The slides of a hand-driven positioner have millimetre scales on their sides. This part sits on the carriage beside such a scale and lets the user read tenths.

- The scale is a 1 mm thick strip with lines every 1 mm up to its edge. The longest lines are 3 mm.
- Datum: the line through the carriage's two fixing threads, M1.6, 33 mm apart. The edge of the scale runs parallel to it, 2.6 mm away, and the two must not rub.
- The fixing screws have pan heads 3.2 mm across.
- The side of the carriage is at least 37 mm long, with the two threads midway along it, and is level with the seat of the scale. At one end of the travel a 37 mm carriage is stopped by its end face, which meets a plate that also stands in the path of the strip.
- The zero must be adjustable at assembly, by a tenth or two of a millimetre.
- It is wiped with alcohol and splashed with saline, and the lines must stay legible.
- Yearly need: 450.

Reading tenths against a 1 mm scale takes ten spaces of 0.9 mm, so eleven lines cover 9 mm. They stand in the middle of the strip, at the edge next to the scale, with the first, middle and last ones longer.

The strip is 304 stainless sheet, engraved and then cut out. The lines are 0.15 mm wide and 0.3 mm deep, and wiping can't remove them as it could print. At 1 mm thick its face is level with the scale's, so the two sets of lines are read without parallax.

It is 36.2 mm long and 5 mm wide. A strip of 37 mm, like the carriage, is too long: shifted 0.2 mm to set the zero, it stands 0.2 mm past the end of the carriage, takes the stop in its place and is knocked out of its setting. At 36.2 mm the ends stay 0.2 mm inside the carriage at full shift, with 0.6 mm of metal left beyond each hole. Its edge lies 2.5 mm from the fixing line, which leaves 0.1 mm to the scale: close enough to read across, without touching. The two holes are 2 mm for M1.6 screws, so the strip can be shifted 0.2 mm each way to set the zero, and the 3.2 mm heads still cover them. They also let it move 0.2 mm toward the scale, which is more than the gap, so a 0.1 mm feeler is held between the two edges while the screws are tightened.

CAD program (FreeCAD, mm):

```python
"""Vernier."""

import FreeCAD as App
import Part
from FreeCAD import Vector

STRIP_HOLE = 2
CARRIAGE_L = 37
VERNIER_L = CARRIAGE_L - 0.8  # shifted 0.2 to set the zero, it still ends 0.2 inside the carriage
STRIP_W, STRIP_T, TICK_W, TICK_DEPTH, TICKS = 5, 1, 0.15, 0.3, (1.5, 2.2, 3)
SHORT_SCREWS, VERNIER_TICKS, VERNIER_STEP = 33, 11, 0.9


def tick_length(k, lengths):
    return lengths[2] if k % 10 == 0 else lengths[1] if k % 5 == 0 else lengths[0]


def rule(count, step, lengths=TICKS):
    """Place and length of each tick of a straight scale, about its middle."""
    return [((k - (count - 1) / 2) * step, tick_length(k, lengths)) for k in range(count)]


def strip(length, width, edge, screws, ticks, thickness=STRIP_T):
    """A scale along x, with its screws on y = 0 and its ticks along the edge at y = edge."""
    body = Part.makeBox(length, width, thickness, Vector(-length / 2, edge - width, 0))
    cuts = [Part.makeCylinder(STRIP_HOLE / 2, thickness, Vector(s * screws / 2, 0, 0)) for s in (-1, 1)]
    for x, tick in ticks:
        corner = Vector(x - TICK_W / 2, edge - tick, thickness - TICK_DEPTH)
        cuts.append(Part.makeBox(TICK_W, tick, TICK_DEPTH, corner))
    return body.cut(cuts)


result = strip(VERNIER_L, STRIP_W, STRIP_W / 2, SHORT_SCREWS, rule(VERNIER_TICKS, VERNIER_STEP))
Part.show(result)
```
